- Pushes a robot's bumper forward and reports when it is pressed. One sits on the left, one in a mirrored seat on the right.
- Datum: the pivot post's axis; x outboard, y rearward, z = 0 at mid-height.
- Post: 5.5 mm across, 7.4 mm high, with a washer on top.
- Bumper: its inner face is an arc of radius 169.5 mm about (-50, 144.5). It must be touched near x = 32 and moves up to 3 mm rearward.
- Spring: 4 mm inside, presses forward with 4.4 N at x = 11; its front end is at y = 2.5.
- Light barrier: beam at (23, 11.5), slot from x = 21.4 to 24.6, to be cut at about half the travel.
- A fixed stop stands at y = -1.3, x = 9 to 13.
- Dusty, no grease. 600,000 a year.

The lever rubs on post and bumper without grease, so I mould it in acetal. It is black, with carbon black as the pigment: such light barriers work in infrared, and a white flag 1.2 mm thick can let enough through that a press goes unreported. A black dye won't do instead, as some dyes pass infrared.

The spring's 4.4 N at 11 mm gives 4.4 × 11 / 32 = 1.5 N at the nose. The arm, 3.5 mm thick and 7 mm high, sees about 2 MPa, so stiffness and moulding set its section. The round nose has a radius of 3.35 mm, which just reaches the bumper's inner arc, and is cored out to avoid a thick lump.

The flag ends 1.1 mm short of the beam. It cuts it when the nose has moved about 1.5 mm, half the travel. The swing carries its tip 1 mm toward the post, so the flag starts near the slot's outer side and clears both.

A 3.6 mm peg centres the spring. The front face lies at y = -1, 0.3 mm from the stop. Everything is symmetrical about mid-height, so one mould serves both sides: the right-hand lever is turned over.

The part in build123d (millimetres):

```python
"""Bumper lever."""

import math
from functools import cache
from build123d import *

DRAFT = 0.6
HALF_GAP = 1.5
BUMPER_IN = 169.5
LEVER_AT = (50.0, -146.0)
LEVER_L = 32.0
LEVER_SPRING_X = 61.0
BARRIER_AT = (73.0, -134.5)


def rect(x0, x1, y0, y1, r=0.0):
    with BuildSketch() as sketch, Locations(((x0 + x1) / 2, (y0 + y1) / 2)):
        if r:
            RectangleRounded(abs(x1 - x0), abs(y1 - y0), r)
        else:
            Rectangle(abs(x1 - x0), abs(y1 - y0))
    return sketch.sketch


def discs(d, *centres):
    with BuildSketch() as sketch, Locations(*(centres or [(0, 0)])):
        Circle(d / 2)
    return sketch.sketch


def prisms(sketches, z0, z1, on=Plane.XY, draft=DRAFT):
    """Sketches on a plane, extruded from level z0 to z1; they narrow toward z1 by the draft."""
    way, start = on.z_dir * math.copysign(1, z1 - z0), on.offset(z0)
    solids = []
    for sketch in sketches if isinstance(sketches, list) else [sketches]:
        for face in (start * sketch).faces():
            solid = Solid.extrude(face, way * abs(z1 - z0))
            if draft:
                solid = solid.draft([f for f in solid.faces() if abs(f.normal_at().dot(way)) < 0.01], Plane(start.origin, z_dir=way), draft)
            solids.append(solid)
    return solids


def pad(sketches, z0, z1, on=Plane.XY, draft=DRAFT):
    add(prisms(sketches, z0, z1, on, draft))


def pocket(sketches, z0, z1, on=Plane.XY, draft=DRAFT):
    add(prisms(sketches, z0, z1, on, draft), mode=Mode.SUBTRACT)


def holes(d, spots, z0, z1, on=Plane.XY):
    """Pin holes and seats, without draft."""
    pocket(discs(d, *spots), z0, z1, on, draft=0)


def two_way(sketches, z0, parting, z1, on=Plane.XY):
    """Prisms that are drafted both ways from the parting."""
    return prisms(sketches, parting, z0, on) + prisms(sketches, parting, z1, on)


AFT = Plane((0, 0, 0), x_dir=(-1, 0, 0), z_dir=(0, 1, 0))  # sketches in -x and z, levels in y
LEVER_NOSE_R = BUMPER_IN - math.hypot(LEVER_AT[0] + LEVER_L, LEVER_AT[1] + HALF_GAP)


@cache
def make_bumper_lever():
    """About its post."""
    flag, tip, peg = BARRIER_AT[0] - LEVER_AT[0], BARRIER_AT[1] - LEVER_AT[1] - 1.1, LEVER_SPRING_X - LEVER_AT[0]
    with BuildPart() as lever:
        add(two_way(discs(9.5) + rect(0, LEVER_L, -1, 2.5) + discs(2 * LEVER_NOSE_R, (LEVER_L, 0)), -3.5, 0, 3.5))
        pad(rect(flag, flag + 1.2, 2, tip), -1.2, 1.2, draft=0)  # carbon black in the acetal lets it stop infrared
        pad(discs(3.6, (-peg, 0)), 2, 5.5, AFT, draft=3)
        holes(5.8, [(0, 0)], -4, 4)
        holes(LEVER_NOSE_R, [(LEVER_L, 0)], -4, 4)
    return lever.part


result = make_bumper_lever()
```
